At the tail of a small camera drone this piece fills an opening in the top shell, holds two rear-looking cameras and forms the roof of the mouth into which the user slides the battery. From the centreline and the roof line above the battery, the opening is 8.35 mm high, 31.3 mm wide at the top and 32.2 mm at the roof line, with 2.5 mm upper corners; the cameras look out at ±11 mm and 4.25 mm up, with 4 mm lenses that stand 1.2 mm proud of a flat bracket bonded to the inner face, behind glass windows 6 x 0.5 mm. The battery's lid passes 0.15 mm below the roof line and may knock the edge on its way in, at -10 to 40 °C; 100,000 a year.

The battery can knock this piece at every change, so I use polycarbonate, which is tough and takes a gloss in the mould. It is a flat plate, 1.9 mm thick, and its holes and recesses open toward its two faces, so it draws without slides.

The thickness comes from what is stacked in it: the lens stands 1.2 mm into a 4.6 mm hole, a small gap follows, and the window lies in a recess 6.1 mm across and 0.55 mm deep, flush with the outside. The flat inner face seats the bracket and sets both cameras parallel.

The sides lean 3 degrees like the opening, with 0.05 mm at the sides and top for the bond. Only the upper two corners are rounded, by 2.45 mm. The lower two are square, because the opening's sides run straight through the roof line: rounded like the upper ones, they would leave a notch about 2.6 mm wide and high open at each end of it. The lower outer edge has a chamfer, 0.9 mm long and 0.5 mm high, that guides the battery's lid under the roof.

The part in build123d (millimetres):

```python
"""Tail mask.

x runs across from the centreline, y toward the tail and z up. The roof line is at z = 41.65 (PACK_ROOF), the inner face at y = 54.6.
"""

from math import radians, tan
from build123d import *

SIDES = (1, -1)
SHUT_OFF = 3
PARTING = 41
PAIR_X, PAIR_WINDOW, GLASS = 11, 6, 0.5  # cameras from the centreline; diameter and thickness of their windows
TAIL_EYE_Z, TAIL_MASK_Y, TAIL_MASK_HALF, TAIL_MASK_H = 45.9, 54.6, 15.6, 8.3
VISION_LENS = 4
PACK_HALF = 17.1
PACK_RIM = 40.5
PACK_ROOF = PACK_RIM + 1.15
LEAD_IN = (1, 0.6)  # length and height of the chamfers on the pack's nose and on the mouth
X, Y, Z = Vector(1, 0, 0), Vector(0, 1, 0), Vector(0, 0, 1)
ALONG_X, ALONG_Y = Plane.YZ, Plane((0, 0, 0), x_dir=X, z_dir=-Y)  # sketch planes: (y, z) along +x; (x, z) along -y


def both(places):
    """Each place and its mirror image."""
    return [(side * x, y) for x, y in places for side in SIDES]


def rod(at, d, length, way=Z, draft=0):
    """A round boss or hole that narrows by its draft as it runs along way."""
    plane, end = Plane(at, z_dir=way), d / 2 - length * tan(radians(draft))
    return Solid.make_cone(d / 2, end, length, plane) if draft else Solid.make_cylinder(d / 2, length, plane)


def outline(points, z, r=0, plane=Plane.XY):
    face = Face(Wire.make_polygon([(u, v, z) for u, v in points]))
    return plane.location * (face.fillet_2d(r, face.vertices()) if r else face).outer_wire()


def inset(points, by):
    """A polygon with each side moved inward."""
    turn = 1 if sum(a[0] * b[1] - b[0] * a[1] for a, b in zip(points, [*points[1:], points[0]])) > 0 else -1
    out = []
    for a, p, b in zip([points[-1], *points], points, [*points[1:], points[0]]):
        m, n = (Z.cross(Vector(*v) - Vector(*u)).normalized() * turn for u, v in ((a, p), (p, b)))
        q = Vector(*p) + (m + n) * (by / (1 + m.dot(n)))
        out.append((q.X, q.Y))
    return out


def prism(points, z0, z1, draft=0, r=0, plane=Plane.XY):
    """A polygon drawn from z0 to z1 on a plane, narrowing by its draft, with corners of radius r."""
    if not draft:
        return Solid.extrude(Face(outline(points, z0, r, plane)), plane.z_dir * (z1 - z0))
    return Solid.make_loft([outline(points, z0, r, plane), outline(inset(points, abs(z1 - z0) * tan(radians(draft))), z1, r, plane)], ruled=True)


def cut(*tools):
    for tool in tools:
        add(tool, mode=Mode.SUBTRACT)


def roof_lead_in(half, low, face):
    """All that lies under the roof of the battery's mouth, with its chamfer at the tail."""
    return prism([(50, low), (60, low), (60, PACK_ROOF + LEAD_IN[1]), (face, PACK_ROOF + LEAD_IN[1]), (face - LEAD_IN[0], PACK_ROOF), (50, PACK_ROOF)], -half, half, plane=ALONG_X)


def tail_mask_outline(gap, below=0):
    top, low = PACK_ROOF + TAIL_MASK_H + gap, PACK_ROOF - 4 * below
    side = [(TAIL_MASK_HALF + gap + (top - z) * tan(radians(SHUT_OFF)), z) for z in (low, top)]
    return [*side, *((-x, z) for x, z in side[::-1])]


with BuildPart() as mask:
    # the outline runs on below the roof line and is cut off there, which leaves the lower corners square
    add(prism(tail_mask_outline(0, 1), -TAIL_MASK_Y, -TAIL_MASK_Y - 1.9, r=2.45, plane=ALONG_Y))
    cut(roof_lead_in(PACK_HALF, PARTING - 4, TAIL_MASK_Y + 2))
    for x, _ in both([(PAIR_X, 0)]):
        cut(rod((x, TAIL_MASK_Y - 1, TAIL_EYE_Z), VISION_LENS + 0.6, 4, Y), rod((x, TAIL_MASK_Y + 1.9 - GLASS - 0.05, TAIL_EYE_Z), PAIR_WINDOW + 0.1, 1, Y))

result = mask.part
```
